Inside the sealed pod of a pool cleaner, one piece has to hold down a 305 g lithium pack and carry the control board above it, 20,000 a year. With heights from the pod's floor and positions from its axis, the pack measures 40 x 70 mm, its top lies at 59 mm and the pad on it needs another 2 mm; four bosses for 2.9 mm screws end at 8 mm, 30 mm across and 27 mm along on each side. The board has 2.9 x 9.5 mm screws at 16 mm across and 30 mm along on each side and is 1.6 mm thick, the pack's leads rise 29 mm along with a plug of 8 x 8.5 mm, and a parcel drop can throw the pack upward with 150 N.

A hood over the pack does both jobs in one moulding, and its walls also keep loose wires off the cells. Next to a lithium pack I choose a flame-retardant ABS.

The walls are 2.2 mm thick and lean 1.1 degrees, so the deep core draws. The room inside is tightest at the top, with 0.3 mm beside the pack, and widens downward, which makes the hood easy to lower. Its ceiling is 61 mm above the floor and squeezes the pad. Four feet spread the 150 N of a drop, about 38 N to each screw.

The board stands on posts 7 mm high. Its screws reach 7.9 mm below the board, and post plus roof give 9.2 mm, so no screw tip can reach the battery.

A slot of 18 x 10 mm in the roof passes the plug with its leads already fitted.

CAD program (build123d, mm):

```python
"""Board carrier."""

import functools
import math
from build123d import *

DRAFT = 0.6
DEEP_DRAFT = 1.1
PILOT, CLEAR, BOSS = 2.3, 3.3, 6.4
POD_WALL = 3
CUP_Z = 24
CUP_FLOOR = CUP_Z + POD_WALL
PACK_X = 40
PACK_Y = 70
PACK_H = 57
PAD_SQUEEZED = 2
PACK_Z = CUP_FLOOR + PAD_SQUEEZED
CARRIER_Z, CARRIER_T, CARRIER_FOOT_Z, STANDOFF_H = PACK_Z + PACK_H + PAD_SQUEEZED, 2.2, 35, 7
CARRIER_FEET = [(x, y) for x in (-30, 30) for y in (-27, 27)]
BOARD_Z = CARRIER_Z + CARRIER_T + STANDOFF_H
BOARD_HOLES = [(x, y) for x in (-16, 16) for y in (-30, 30)]
UP = (0, 0, 1)
DOWN = (0, 0, -1)
CUT = Mode.SUBTRACT


def slope(angle):
    return math.tan(math.radians(angle))


def level(spots, z):
    return [(x, y, z) for x, y in spots]


def post(at, d, length, way=UP, draft=DRAFT, mode=Mode.ADD):
    """A boss or cored hole, or a list of them: d across where it starts, narrowing along way."""
    planes = [Plane(point, z_dir=way) for point in (at if isinstance(at, list) else [at])]
    add([Solid.make_cone(d / 2, d / 2 - length * slope(draft), length, plane) if draft else Solid.make_cylinder(d / 2, length, plane) for plane in planes], mode=mode)


def drafted(sketch, length, draft):
    """A sketch on the XY plane, extruded up with draft on all its sides."""
    solid = Solid.extrude(sketch.face(), (0, 0, length))
    return solid.draft([face for face in solid.faces() if abs(face.normal_at().Z) < 0.5], Plane.XY, draft) if draft else solid


def block(on, w, h, length, r=0, draft=DRAFT, mode=Mode.ADD):
    """A rib, pad or pocket, w by h on a plane or on each of a list, that narrows along the plane's normal."""
    with BuildSketch() as base:
        RectangleRounded(w, h, r) if r else Rectangle(w, h)
    solid = drafted(base.sketch, length, draft)
    add([plane.location * solid for plane in (on if isinstance(on, list) else [on])], mode=mode)


def facing(at, way=UP):
    """A plane through a point, with its x along the product's x, or along y if it faces sideways."""
    return Plane(at, x_dir=(0, 1, 0) if way[0] else (1, 0, 0), z_dir=way)


def carrier_room():
    high = CARRIER_Z - CARRIER_FOOT_Z
    lean = high * slope(DEEP_DRAFT)
    with BuildPart() as room:
        block(facing((0, 0, CARRIER_FOOT_Z)), PACK_X + 0.6 + 2 * lean, PACK_Y + 0.6 + 2 * lean, high, 2, DEEP_DRAFT)
    return room.part


@functools.cache
def make_board_carrier():
    """A hood that clamps the battery between its pads and carries the board. The pod's floor is at z = 27, not at z = 0."""
    high = CARRIER_Z - CARRIER_FOOT_Z + CARRIER_T
    grow = 0.6 + 2 * CARRIER_T + 2 * high * slope(DEEP_DRAFT)
    with BuildPart() as carrier:
        block(facing((0, 0, CARRIER_FOOT_Z)), PACK_X + grow, PACK_Y + grow, high, 2 + CARRIER_T, DEEP_DRAFT)
        for x, y in CARRIER_FEET:
            block(facing((x - math.copysign(3, x), y, CARRIER_FOOT_Z)), 15, 9, CARRIER_T, 4, 2)
            post((x, y, CARRIER_FOOT_Z), CLEAR, CARRIER_T, draft=0, mode=CUT)
        add(carrier_room(), mode=CUT)
        post(level(BOARD_HOLES, CARRIER_Z + CARRIER_T), BOSS, STANDOFF_H)
        post(level(BOARD_HOLES, BOARD_Z), PILOT, STANDOFF_H + CARRIER_T, DOWN, 0, CUT)
        # Slot for the battery's leads, which passes their JST VH plug
        block(facing((0, PACK_Y / 2 - 5.5, CARRIER_Z + CARRIER_T), DOWN), 18, 10, CARRIER_T, 2, 2, CUT)
    return carrier.part


result = make_board_carrier()
```
